A robot arm's base plate has to be joined to the output of its hollow reducer. The screw patterns don't match, so a piece is wanted between them.

Datum: reducer axis and output face. The output is 118 mm across, with twelve M6 threads on an 88 mm circle. Its fast inner shaft, 55 mm outside, stands 1 mm proud of that face. The fixed housing round the output, 140 mm across, ends 1 mm below that face. The arm plate has plain M6 holes at (±50, ±52) and 6 mm dowel holes at (55, 14) and (-55, -14). A cable tube of 39.9 mm passes through the middle; its collar, 50 mm across and 4 thick, must lie flush under the arm plate.

Fixed stop blocks begin at a radius of 90 mm. Peak torque is 600 N m. Wet outdoor use, two a year.

Two screw patterns, one inside the other, fit in a plain disc 160 mm across and 14 thick. It clears the stop blocks by 10 mm and turns 1 mm above the fixed housing. It is turned from a slice of 6061-T6, drilled on the mill and anodised.

Twelve M6 at about 9 kN each grip by friction with 12 x 9,000 x 0.15 x 0.044 = 713 N m, enough for the peak. Their heads are sunk 6.5 mm, so that the arm plate lies flat.

The arm plate has only four M6, tapped in the disc 72 mm out. They hold about 390 N m, so two 6 mm dowels, in holes 9 mm deep, take the rest.

The middle is bored in three steps. A relief 59 mm across and 2 deep clears the spinning shaft by 1 mm. A 40 mm bore guides the cable tube. A pocket 51 mm across and 4 deep takes its collar.

The part in CadQuery (millimetres):

```python
"""Turret disc."""

import cadquery as cq

CLEAR = {3: 3.4, 4: 4.5, 5: 5.5, 6: 6.6, 8: 9, 12: 13}
SINK = {3: 6.5, 4: 8, 5: 10, 6: 11, 8: 15}  # counterbores
EDGE = 0.5  # bevel of turned edges, lead-in of the dowel holes, room round the collar
DOWEL_DEPTH = 9
REDUCER_OUT_CIRCLE = 88
REDUCER_SHAFT = 55
DISC_D = 160
DISC_THICK = 14
LINER_D = 40
LINER_COLLAR = (50, 4)
TURRET_SCREWS = (50, 52)
TURRET_DOWELS = (55, 14)


def make_turret_disc():
    collar, thick = LINER_COLLAR
    screw_x, screw_y = TURRET_SCREWS
    dowel_x, dowel_y = TURRET_DOWELS

    disc = (
        cq.Workplane("XZ")
        .polyline([
            (REDUCER_SHAFT / 2 + 2, 0),
            (DISC_D / 2, 0),
            (DISC_D / 2, DISC_THICK),
            (collar / 2 + EDGE, DISC_THICK),
            (collar / 2 + EDGE, DISC_THICK - thick),
            (LINER_D / 2, DISC_THICK - thick),
            (LINER_D / 2, 2),
            (REDUCER_SHAFT / 2 + 2, 2),
        ])
        .close()
        .revolve(360, (0, 0), (0, 1))
    )
    # outer corners: the rims of both end faces, then the liner bore
    disc = disc.faces("<Z or >Z").edges().chamfer(EDGE)
    disc = disc.edges(cq.selectors.RadiusNthSelector(0)).chamfer(EDGE)

    return (
        disc.copyWorkplane(cq.Workplane("XY", origin=(0, 0, DISC_THICK)))
        .polarArray(REDUCER_OUT_CIRCLE / 2, 0, 360, 12)
        .cboreHole(CLEAR[6], SINK[6], 6.5)
        .rarray(2 * screw_x, 2 * screw_y, 2, 2)
        .hole(6)
        .pushPoints([(-dowel_x, -dowel_y), (dowel_x, dowel_y)])
        .cskHole(6, 6 + 2 * EDGE, 90, DOWEL_DEPTH)
    )


result = make_turret_disc()
```
